One wall of a guitar's body, from the tail to the neck, is needed 6,000 times a year. It joins top and back and carries a control panel that the player reaches from above.

Datum: centreline at the tail, y toward the neck, z up from the face of the top; mm.

- Outer face, corners (x, y, radius): (0, 0), (-62, 0, 250), (-152, 40, 112), (-207, 162, 145), (-100, 304, 37), (-137, 384, 160), (-135, 478, 29), (-56, 428, 32), (-25.5, 448.5).
- Top and back glue on at z = -3 and z = -82.
- The panel is centred at (-134, 258, -42.5). Its flange is flat, 68 x 46; its skirt, 49.4 x 36.4, passes through the wall. Four 2 mm screws, at ±30 along and ±17 up, go on into cleats behind.
- A 3 mm strap-button screw passes at the tail's centreline, z = -42.5, where the other wall begins.
- The wall carries brace ends through linings glued inside it.

The outline asks for a wall that bends both ways, down to a 29 mm radius at the horn, and then keeps its shape. Thin plywood does this: 2 mm, cut flat and hot-pressed over a form. At that thickness the form can go down to about 16 mm, so the horn has room to spare.

It is 79 high, flush with both glue planes, so the whole rim can be levelled in one pass.

The panel's flat flange sits on the outline's only long straight, 70 mm between lower bout and waist. The opening is 50 x 37, 0.3 clear round the skirt, with 3 mm corners so that a crack has no sharp start. It leaves 21 of wall above and below. The four screw holes are 2 mm, since the threads hold in the cleats and not in so thin a wall. At the tail the end is cut with half of a 3.2 hole; the opposite wall has the other half.

The part in CadQuery (millimetres):

```python
"""Bass side. Thin plies, steamed and pressed in a heated form."""

import cadquery as cq

SCALE, NUT_Y = 648, 824
BOARD_L, NUT_W, BOARD_END_W = 463, 42, 53
FRET_Y = [NUT_Y - SCALE * (1 - 2 ** (-n / 12)) for n in range(21)]  # 0 is the nut
JOINT_Y = FRET_Y[15]
JOINT_X = (NUT_W + (BOARD_END_W - NUT_W) * (NUT_Y - JOINT_Y) / BOARD_L) / 2
LOWER_BOUT = [(0, 0, 0), (62, 0, 250), (152, 40, 112), (207, 162, 145), (100, 304, 37)]
BASS_HORN = [(137, 384, 160), (135, 478, 29), (56, 428, 32), (JOINT_X, JOINT_Y, 0)]
BASS = -1
DEPTH = 85
PLATE_T, SIDE_T = 3, 2  # top and back are flat, not domed
INSIDE_H = DEPTH - 2 * PLATE_T  # sides, linings and blocks end flush, and are levelled together
OPENING_L, OPENING_W, OPENING_R = 50, 37, 3
FLANGE_SCREWS = [(x, y) for x in (-30, 30) for y in (-17, 17)]
SIDE_HOLE = 2
BUTTON_HOLE = 3.2


def rim(inset=0):
    """The bass half of the body's outline from the tail to the neck, moved inward by inset.

    Gives its first point, its arcs (start, middle, end) and its last point.
    """
    corners = LOWER_BOUT + BASS_HORN
    points = [cq.Vector(BASS * x, y, 0) for x, y, _ in corners]
    inward = [cq.Vector(0, 0, BASS).cross(b - a).normalized() for a, b in zip(points, points[1:])]
    arcs = []
    for point, (_, _, r), a, b in zip(points[1:-1], corners[1:-1], inward, inward[1:]):
        bend = 1 if a.cross(b).z * BASS > 0 else -1  # -1 where the outline is hollow
        center = point + (a + b) * (bend * r / (1 + a.dot(b)))
        reach = bend * r - inset
        arcs.append([(center - d * reach).toTuple()[:2] for d in (a, (a + b).normalized(), b)])
    first = (points[0] + inward[0] * inset).toTuple()[:2]
    last = (points[-1] + inward[-1] * inset).toTuple()[:2]
    return first, arcs, last


outer_first, outer_arcs, outer_last = rim()
inner_first, inner_arcs, inner_last = rim(SIDE_T)

# The plan of the bent strip
plan = cq.Workplane("XY", origin=(0, 0, -PLATE_T)).moveTo(*outer_first)
for start, middle, end in outer_arcs:
    plan = plan.lineTo(*start).threePointArc(middle, end)
plan = plan.lineTo(*outer_last).lineTo(*inner_last)
for start, middle, end in reversed(inner_arcs):
    plan = plan.lineTo(*end).threePointArc(middle, start)
side = plan.lineTo(*inner_first).close().extrude(-INSIDE_H)

# The preamp sits half way along the flat above the lower bout: z points outward, x toward the tail
(x0, y0), (x1, y1) = outer_arcs[2][2], outer_arcs[3][0]
PREAMP = cq.Plane(
    origin=((x0 + x1) / 2, (y0 + y1) / 2, -DEPTH / 2),
    xDir=(x0 - x1, y0 - y1, 0),
    normal=(y0 - y1, x1 - x0, 0),
)

opening = (
    cq.Workplane(PREAMP)
    .sketch()
    .rect(OPENING_L, OPENING_W)
    .vertices()
    .fillet(OPENING_R)
    .finalize()
    .extrude(3 * SIDE_T, both=True)
)
screws = cq.Workplane(PREAMP).pushPoints(FLANGE_SCREWS).circle(SIDE_HOLE / 2).extrude(-2 * SIDE_T)

# half of the hole for the strap button's screw
button = cq.Workplane("XZ", origin=(0, 0, -DEPTH / 2)).circle(BUTTON_HOLE / 2).extrude(-2 * SIDE_T)

result = side.cut(opening).cut(screws).cut(button)
```
